This is the stator sheet for an eight-pole servo motor running at 2,000 rpm. The stack is 70 mm long and we build 5,000 motors a year.

The stack goes into an aluminium housing bored 114.00 mm. The housing is fitted at 160 °C and must still grip at 100 °C. A 5 mm pin from the housing's underside reaches in to radius 54.5 and must be able to carry the 18 N m peak torque alone.

The rotor is 62.6 mm across its band. There are twelve coils, one on each tooth, each of 45 turns of 1 mm wire, laid by a needle that needs a 2.6 mm slot opening. A moulded insulator on each end locates by three 2 mm pegs at radius 52.5, at 90°, 210° and 330°, with a tooth centred at 0°.

At 2,000 rpm and four pole pairs the field alternates at 133 Hz, so I use 0.35 mm M270-35A to limit losses. That makes 200 sheets a motor and a million a year: a progressive die.

The outside is 114.16 mm. At 160 °C the housing's bore grows about 0.37 mm and clears it; at 100 °C about 0.06 mm of grip is left. The 64 mm bore leaves 0.7 mm around the rotor.

Teeth are 10 mm wide, with tips 2.4 mm thick at the flank and 2.9 mm at the slot opening. A tooth's flux splits both ways into the yoke, but not always evenly: neighbouring teeth are 120° apart electrically, so the yoke behind a slot carries up to 0.58 of a tooth's peak and needs about 5.8 mm. It is 6.9 mm behind the slots. The pin's notch, 5.1 mm wide, sits behind a tooth and leaves 6 mm. The 2.4 mm peg holes are behind teeth too.

I repeat the notch three times, 120° apart like the peg holes. Sheets can then be turned in the stack to even out rolling thickness.

The part in build123d (millimetres):

```python
"""Stator lamination M."""

import math
from dataclasses import dataclass
from build123d import *

GASKET = 0.8
PITCH = {2.5: 0.45, 3: 0.5, 4: 0.7, 5: 0.8, 6: 1, 8: 1.25, 10: 1.5}
CLEARANCE = {2.5: 2.9, 3: 3.4, 4: 4.5, 5: 5.5, 6: 6.6, 8: 9}
SLOTS = 12  # one coil a tooth
HALF_SLOT = 180 / SLOTS
LAMINATION = 0.35
LINER = 0.25
AIR_GAP = 1
PEG_HOLE = 2.4
PEG_ANGLES = (90, 210, 330)
SADDLE = 1
WEDGE_T = 1  # slot wedge and its phase barrier
STATOR_NOTCH = (5.1, 2.5)
NOTCH_ANGLES = (30, 150, 270)
SEAL_W = 7
TRACK_UNDER = 0.2  # the seal's track is this much under the bearing's bore, so that the ring passes it freely
RING_PROUD = 0.25  # the front outer ring stands out of its seat, so that the retainer clamps it
ENCODER_HUB = (13, 11, 14)  # diameter; heights of the shaft's end and of the centre screw's head
POST_H = 6


@dataclass(frozen=True)
class Bearing:
    name: str
    bore: float
    outside: float
    width: float
    inner_ring: float  # its outside diameter
    grams: tuple = ()  # inner ring, outer ring with the balls


@dataclass(frozen=True)
class Brake:
    torque: float
    d: float
    length: float
    circle: float
    screw: tuple  # thread, length, depth of the counterbore
    layers: tuple  # cover plate, friction disc, pressure plate
    hub: tuple  # bore, over the teeth, length
    key: tuple  # width, length
    grams: tuple  # coil body, pressure plate, disc


@dataclass(frozen=True)
class Socket:
    """A round receptacle with a square flange."""
    name: str
    square: float
    centres: float
    flange_t: float
    barrel: tuple  # diameter, height over the seat
    back: tuple  # diameter, depth
    screw: float
    pins: tuple  # count, diameter
    cutout: float


class Motor:
    """What follows from a motor's sizes."""
    post_h, key_angle, teeth = POST_H, 0, (60, 90, 120)  # teeth: where the three phases begin

    def __init__(self):
        self.half = self.square / 2
        self.stack_end = self.stack_z + self.stack
        self.sheets = round(self.stack / LAMINATION)
        self.core_l = self.stack / self.rings
        self.core_r = self.bore / 2 - AIR_GAP - self.magnet_t
        self.tip_x = self.bore / 2 + self.tip
        self.coil_x = (self.tip_x + LINER + WEDGE_T + 0.05, self.yoke_x - 0.8)
        self.saddle_h = self.plate_t + SADDLE
        self.track_d = self.front.bore - TRACK_UNDER
        self.seal_end = self.boss_z + SEAL_W
        self.lip_d = self.seal_d - 2
        self.front_end = self.front_z + self.front.width
        self.seat_end = self.front_end - RING_PROUD
        self.hub_z = self.brake_z - self.brake.hub[2]
        self.rear_z = self.brake_z + 1
        self.wave_z = self.rear_z + self.rear.width
        self.wave_end = self.wave_z + self.wave[3]
        self.encoder_z = self.lip_z + self.post_h
        self.stub_end = self.encoder_z + ENCODER_HUB[1]
        self.place = Plane((*self.stands_at, self.half), Vector(0, 1, 0).rotate(Axis.Z, self.heading), Vector(1, 0, 0).rotate(Axis.Z, self.heading)).location


class Small(Motor):
    """Frameless: the painted stack is the body."""
    tag, stands_at, heading = "S", (-179, -171), 37.5
    square, flange_t, corner_r = 90, 6, 5
    pilot_d, pilot_h, bolt_circle, bolt_d = 80, 3, 100, 6.6  # 90 frame flange
    flat, notch, notch_r = 27, 29.5, 6.5  # half of a flat side; corner channel
    boss_d, boss_z, seal_d, web_z = 41, -6, 35, 2
    shaft_end = ((11, -32),)  # diameter, where it begins
    journal_z, end_thread, out_key = -8, (4, 10), (4, 16, -20)  # key: width, length, middle
    seal_lead = 2  # DIN 3760: the lead-in takes this off the diameter
    body_end, shell = 144, 3.5
    net = ((-37, 1.3), (-20, 0), (-15, 0), (-8.3, 3.3))  # place, slack
    ties, meshes = (-17,), 9
    # inside
    front, front_z, circlip = Bearing("6203", 17, 40, 12, 24.4), 3, (16.2, 1, 3.8, 2.3)  # DIN 471: groove, thickness, lug, back
    retainer, retainer_circle, retainer_screw = (56, 35, 1.5), 47, (3, 8)
    stack_z, stack, bore, tooth, tip, opening, yoke_x = 26, 63, 50, 7.5, 1.5, 2.2, 36  # the stack is built to height, within 0.2, not to a count of sheets
    peg_r = 39.5
    plate_t, wall_h, winding = 1.5, 7.5, (0.75, 36, 23)  # wire, turns, grams a coil: 0.63 N m an ampere
    poles, rings, stagger, magnet_t = 8, 2, 7.5, 3
    shoulder_d, core_d, core_key, ring_t = 23, 25, (8, 56), 4
    brake, brake_z = Brake(3, 68, 26, 58, (4, 30, 4.5), (2.5, 4, 3), (20, 34, 15), (6, 12), (370, 55, 20)), 128
    rear, wave = Bearing("6202", 15, 35, 11, 21.4), (34.6, 29, 0.4, 1.7, 3, 60)  # wave washer: outside, inside, sheet, fitted and free height, force
    wall_z, lip_z, lip_hole = 140, 144, 22
    tie_at, tie_bolt, tie_sink = (23, 39.5), (4, 120), (8, 6)
    dowel, dowel_in = (4, 20), 8  # two in each shield
    spigot_d, spigot_l, cord = 80, 5.5, 1.5
    post_h, encoder_seat = 0, 64
    lead_d, lead_at, lead_tilt, lead_spot, bush_l = 10, (5, 43.3, 106), 20, (12.5, 5), 9  # drilled into the power box through the shield's mouth
    # power box
    box_w, box_top, box_z, box_wall, box_r, box_blend = 34, 69, (97, 138), 3.5, 2.5, 1.5
    socket_y, socket_centres, ear_r, ear_z = 57, 39, 6, 108
    earth, socket_body = (-6.5, 58), (24, 15)
    # encoder cap
    cap_d, cap_flange, cap_lug, cap_end, shelf_end, shelf_y, cap_wall = 87.4, 149, 154, 170, 195, -1, 3
    cap_bore = 80.3
    cap_screw_at, dsub_z, dsub_centres, hood_centres = (-24, 40.5), 184, 33.3, 62
    label = (50, 46, 66)  # width, length, middle
    rated, peak, rpm, radial = 2, 8, 3000, 250


class Medium(Motor):
    """Ribbed extruded housing."""
    tag, stands_at, heading = "M", (70, -170), 35.7
    square, flange_t, corner_d = 128, 12, 164
    pilot_d, pilot_h, bolt_circle, bolt_d, jack_thread = 110, 5, 145, 9, 10  # 130 frame flange
    notch, notch_slope = 42, 48.5  # the corner channel passes an ISO 4762 M10 head and an ISO 7089 M8 washer
    boss_d, boss_z, seal_d, dish_z, web_z = 46, -2, 38, 2, 6
    relief = (3, 57.2, 7.5, 16, 11)  # pocket in the flange: rim, inner radius, depth, bosses of bolts and screws
    side_grooves, groove_w, groove_pitch, groove_first = (4, 6, 8, 8, 8), 3, 5, 18  # their depths
    top_grooves, top_groove = (34, 38.5), (2.5, 2)
    notch_grooves, notch_groove = (55, 58, 61), (1.5, 1)
    screw_at, screw, screw_sink = (30.5, 58.5), (5, 20), (9, 5.5)
    shaft_end = ((22, -45),)
    journal_z, end_thread, out_key, seal_lead = -5, (6, 16), (6, 32, -24), 2.6
    housing_end, body_end = 168, 174
    net = ((-46, 1), (-22, 0), (-15, 0), (-6, 3.1), (-3, 3.3))
    ties, meshes = (-17.5,), 14
    # inside
    front, front_z, circlip = Bearing("6305", 25, 62, 17, 36.6, (60, 170)), 8, (23.9, 1.2, 4.4, 3)
    retainer, retainer_circle, retainer_screw = (83, 55, 2), 72, (4, 10)
    stator_d, stack_z, stack, bore, tooth, tip, opening, yoke_x = 114, 40, 70, 64, 10, 2, 2.6, 48.5
    shrink, pin_l, peg_r = 0.16, 8, 52.5  # the stack is this much over the housing's bore, which outgrows it by 0.10 at 100 C
    plate_t, wall_h, winding = 2, 10, (1, 45, 59)  # 1.2 N m an ampere
    poles, rings, stagger, magnet_t = 8, 2, 7.5, 3.5
    shoulder_d, core_d, core_key, ring_t = 34, 36, (10, 63), 4
    brake, brake_z = Brake(12, 96, 34, 84, (5, 35, 7), (3.5, 5, 4), (28, 44, 23), (8, 20), (1020, 160, 50)), 160
    rear, wave = Bearing("6204", 20, 47, 14, 28.6), (46.6, 39.2, 0.6, 2.2, 3.5, 90)
    wall_z, lip_z, lip_hole = 168, 180, 29
    spigot_d, spigot_l, cord = 112, 7, 1.5
    lead_hole, earth = (14, 140), (2, 154)
    # pedestal and sockets
    pedestal_z, pedestal_w, pedestal_h = 146, 40, 22.5
    bare_seat, pedestal_ring = (42, 0.3, 4), (32, 1.5)  # milled in the housing and kept free of paint: width, depth, corner; O-ring: bore, cord
    socket = Socket("MS3102 shell 20", 38.1, 29.4, 2.3, (31.8, 22.5), (28.6, 10), 3, (9, 2.4), 29.5)
    feedback = Socket("MS3102 shell 20", 38.1, 29.4, 2.3, (31.8, 22.5), (28.6, 10), 3, (17, 1.6), 29.5)
    cap = (34, 16, 38)  # outside, length, rim
    # encoder housing
    drum_d, drum_front, drum_seam, drum_step, drum_end, drum_wall = 90, 179, 184, 0.5, 233, 3
    cover_h, cover_wall = 12, 2.5
    cover_lug, cover_foot, foot_out = 7.4, 4, 3.9  # a foot stands outside each screw, and the gasket passes inside it
    tower_top, tower_w, tower_foot, pad_top, pad_w, pad_end, feedback_z = 75.5, 48, 55, 77.5, 41, 221, 201
    drum_pilot, drum_circle, cover_screws = 56, 70, ((18.5, 56), (26.5, -26.5))
    label, strip, sticker = (43, 71, 72), (39, 6, 32.5), (19, 9, 13, -1.5)
    rated, peak, rpm, radial = 7.2, 18, 2000, 900


class Large(Motor):
    """Smooth extruded housing with a terminal box."""
    tag, stands_at, heading = "L", (-135, 92), 0
    square, flange_t, corner_r = 190, 14, 22
    pilot_d, pilot_h, bolt_circle, bolt_d = 180, 4, 215, 13.5  # IEC 60072-1 flange FF215
    flat, notch, notch_bevel, notch_slope = 57, 62, 89, 72
    boss_d, boss_z, seal_d, dish_z, web_z = 61, -3, 52, 1, 5.5
    relief, relief_land = (3.5, 94, 9, 22, 20), 64  # the land lies between the pockets, in the middle of each side
    back_groove = (85.3, 90.3, 9)  # behind the pilot: radii, depth
    shaft_end = ((22, -65), (28, -17))
    journal_z, end_thread, out_key, seal_lead = -9, (8, 19), (6, 40, -42), 3
    key_angle = -110
    housing_end, body_end = 285, 294
    net = ((-87, -6), (-80, -8.5), (-76, -8.5), (-71, -5.5), (-65, 0), (-31, 0), (-18, 3.3), (-9.5, 6.7), (-4, 6.8))
    ties, meshes = (-33, -78), 12
    # inside
    front, front_z, circlip = Bearing("6307", 35, 80, 21, 49.6, (120, 340)), 8, (33, 1.5, 5.6, 3.9)
    retainer, retainer_circle, retainer_screw = (108, 71, 2.5), 92, (6, 20)
    stator_d, stack_z, stack, bore, tooth, tip, opening, yoke_x = 170, 52, 126, 98, 15.5, 3, 3.6, 72.5
    shrink, pin_l, peg_r = 0.24, 12, 78  # the housing outgrows the stack by 0.16 at 100 C
    plate_t, wall_h, winding = 2.5, 14, (1.5, 44, 222)  # two parallel paths: 1.8 N m an ampere
    teeth = (30, 90, 150)
    poles, rings, stagger, magnet_t = 10, 4, 3, 4.5
    shoulder_d, core_d, core_key, ring_t = 44, 46, (14, 110), 5
    brake, brake_z = Brake(45, 140, 44, 126, (6, 45, 9), (5, 6, 6), (32, 50, 28), (10, 25), (2850, 550, 150)), 244
    rear, wave = Bearing("6205", 25, 52, 15, 33.6), (51.6, 43.5, 0.6, 2.4, 4, 100)
    wall_z, lip_z, lip_hole = 256, 265.5, 31
    screw_at, screw, screw_sink, rear_sink = (50, 85), (8, 25), (14, 8.5), (15, 4.5)
    port_d, channel_d = 6, 10
    spigot_d, spigot_l, cord = 168, 8, 2
    lead_hole, feedback_hole, bush_l, earth = (30, 236), (14, 269), 21, (26.5, 253)
    earth_window = 20  # in the floor of the box, so that the earth screw goes into the housing itself
    bond, bond_boss = (25, 232), (9, 9)  # the box's own earth screw; its boss: diameter, height
    well_d, cover_d, cover_t, cover_circle, cover_screws, cover_ring = 159, 171, 2.5, 153, 6, (163, 2)
    # terminal box and sockets
    box_w, box_z, box_top, box_wall, lid_t, lid_inset = 80, (204, 294), 138.5, 3.5, 3, 3.2
    box_screws = (22, 218, 272)
    socket_y, socket_z, feedback_z = 117, 272, 228
    socket = Socket("40 mm flange", 40, 29.4, 3, (33, 55), (26, 11), 4, (8, 3.6), 27)
    feedback = Socket("M23", 25.7, 19.8, 2, (22.8, 18), (16, 10), 2.5, (12, 1), 17)
    cap, feedback_cap = (42, 24, 42), (27, 13, 28.5)
    label, strip, tape = (41, 65, 166), (39, 6, 129), (13, 25, 27)
    rated, peak, rpm, radial = 28, 70, 1500, 1470


S, M, L = MOTORS = Small(), Medium(), Large()
UP = (0, 1, 0)
FORWARD = (0, 0, -1)
ON_BASE = (Align.CENTER, Align.CENTER, Align.MIN)


def tan(degrees):
    return math.tan(math.radians(degrees))


def turn(point, degrees):
    """A point (x, y, ...) turned about the shaft."""
    c, s = math.cos(math.radians(degrees)), math.sin(math.radians(degrees))
    return (point[0] * c - point[1] * s, point[0] * s + point[1] * c, *point[2:])


def on_circle(d, angles, z):
    return tuple(turn((d / 2, 0, z), a) for a in angles)


def pinwheel(point, z):
    return tuple(turn((*point, z), a) for a in (0, 90, 180, 270))


def mirrored(quarter):
    """A whole outline from its first quadrant, given anticlockwise."""
    half = [*quarter, *[(-x, y, *r) for x, y, *r in reversed(quarter)]]
    return [*half, *[(-x, -y, *r) for x, y, *r in half]]


def rounded(corners):
    """For each corner (x, y) or (x, y, radius): its point, or start, middle and end of its arc."""
    for before, corner, after in zip(corners[-1:] + corners, corners, corners[1:] + corners[:1]):
        point = Vector(corner[:2])
        if len(corner) == 2:
            yield (point,)
            continue
        a, b = (Vector(before[:2]) - point).normalized(), (Vector(after[:2]) - point).normalized()
        half = math.radians(a.get_angle(b)) / 2
        leg, inset = corner[2] / math.tan(half), corner[2] / math.sin(half) - corner[2]
        yield point + a * leg, point + (a + b).normalized() * inset, point + b * leg


def outline(corners, plane=Plane.XY):
    """A sketch through corners (x, y) or (x, y, radius)."""
    area = sum(a[0] * b[1] - a[1] * b[0] for a, b in zip(corners, corners[1:] + corners[:1]))
    turns, edges = list(rounded(corners if area > 0 else corners[::-1])), []
    for this, following in zip(turns, turns[1:] + turns[:1]):
        if len(this) == 3:
            edges.append(Edge.make_three_point_arc(*this))
        if (following[0] - this[-1]).length > 1e-6:
            edges.append(Edge.make_line(this[-1], following[0]))
    return Sketch([Face(Wire(edges)).moved(plane.location)])


@dataclass(frozen=True)
class Holes:
    """Like holes. depth is that of the full diameter, or of the thread."""
    places: tuple
    along: tuple
    d: float
    depth: float
    tapped: bool = False
    through: bool = False
    reamed: bool = False
    sink: tuple = ()  # counterbore: diameter, depth

    @property
    def drill_d(self):
        return round(self.d - PITCH[self.d], 2) if self.tapped else round(self.d - 0.2, 1) if self.reamed else self.d

    @property
    def drill_depth(self):
        return self.depth + (0 if self.through else 2 * PITCH[self.d] if self.tapped else 1 if self.reamed else 0)


def body_corners(m):
    """The square body with a channel for a flange bolt in each corner."""
    if m is S:
        bevel = m.half - m.notch + m.flat
        half = [(m.half, m.flat, 1.5), (bevel, m.notch, 1.5)]
        return mirrored([*half, (m.notch, m.notch, m.notch_r), *[(y, x, r) for x, y, r in reversed(half)]])
    if m is M:
        half = [(m.half, m.notch, 1), (m.notch_slope, m.notch, 3)]
    else:
        half = [(m.half, m.flat, 1), (m.notch_bevel, m.notch, 1), (m.notch_slope, m.notch, 2)]
    return mirrored([*half, *[(y, x, r) for x, y, r in reversed(half)]])


def dowel_holes(z, along):
    return Holes(pinwheel((-S.tie_at[0], S.tie_at[1]), z)[::2], along, S.dowel[0], S.dowel_in + 0.5, reamed=True)


M.seat_y = M.half - M.bare_seat[1]
M.drum_places = on_circle(M.drum_circle, (60, 120, 240, 300), M.body_end)
S.earth_z = S.box_z[0] + 13
S.lead_way = tuple(Vector(UP).rotate(Axis.X, S.lead_tilt))
S.cap_seat = S.body_end + 4  # under the screw heads
S.insert_places = tuple((side * S.hood_centres / 2, S.shelf_y - 0.4, S.dsub_z) for side in (-1, 1))
M.pedestal_top = M.seat_y + M.pedestal_h
M.drum_z = M.body_end + GASKET
M.cover_places = tuple((side * x, y, M.drum_end) for x, y in M.cover_screws for side in (-1, 1))
LUG_ANGLES = (180, 0, 225, 315)  # from each cover screw to the wall
M.cover_lugs = [Location((x, y), a) for (x, y, _), a in zip(M.cover_places, LUG_ANGLES)]


def flat(shape, thickness, *holes):
    """A flat piece of that outline, with holes (diameter, places)."""
    with BuildPart() as piece:
        extrude(shape, thickness)
        for d, places in holes:
            with Locations(*[p[:2] for p in places]):
                Cylinder(d / 2, thickness, align=ON_BASE, mode=Mode.SUBTRACT)
    return piece.part


def disc(d):
    with BuildSketch() as sketch:
        Circle(d / 2)
    return sketch.sketch


CENTRE = [(0, 0)]


def slot_corners(m):
    """A slot about +x: from the bore along the tip, the tooth's flank and the yoke, and back."""
    root, heel = (turn((x, -m.tooth / 2, 0.5), HALF_SLOT) for x in (m.tip_x, m.yoke_x))
    lip = (m.tip_x / math.cos(math.radians(HALF_SLOT)) - m.opening / 2 * tan(HALF_SLOT), m.opening / 2)
    half = [(m.bore / 2 - 1, m.opening / 2), lip, root, heel]
    return [*half, (m.yoke_x / math.cos(math.radians(HALF_SLOT)), 0, 0.5), *[(x, -y, *r) for x, y, *r in reversed(half)]]


def slot_angles():
    return [HALF_SLOT + 360 * k / SLOTS for k in range(SLOTS)]


def peg_places(m):
    return on_circle(2 * m.peg_r, PEG_ANGLES, 0)


def lamination_holes(m):
    holes = [(PEG_HOLE, peg_places(m))]
    if m is S:
        holes += [(CLEARANCE[m.tie_bolt[0]], pinwheel(m.tie_at, 0)), (m.dowel[0] + 0.05, dowel_holes(0, FORWARD).places)]
    return holes


def notch_corners(m):
    """A notch in the rim, about +x."""
    (width, depth), r = STATOR_NOTCH, m.stator_d / 2
    return [(r - depth, -width / 2, 0.3), (r + 0.5, -width / 2, 0.3), (r + 0.5, width / 2, 0.3), (r - depth, width / 2, 0.3)]


m = M

with BuildPart() as sheet:
    add(flat(outline(body_corners(m)) if m is S else disc(m.stator_d + m.shrink), LAMINATION, (m.bore, CENTRE), *lamination_holes(m)))
    slot = outline(slot_corners(m))
    extrude([slot.face().rotate(Axis.Z, a) for a in slot_angles()], LAMINATION, mode=Mode.SUBTRACT)
    if m is not S:
        extrude([outline(notch_corners(m)).face().rotate(Axis.Z, a) for a in NOTCH_ANGLES], LAMINATION, mode=Mode.SUBTRACT)

result = sheet.part
```
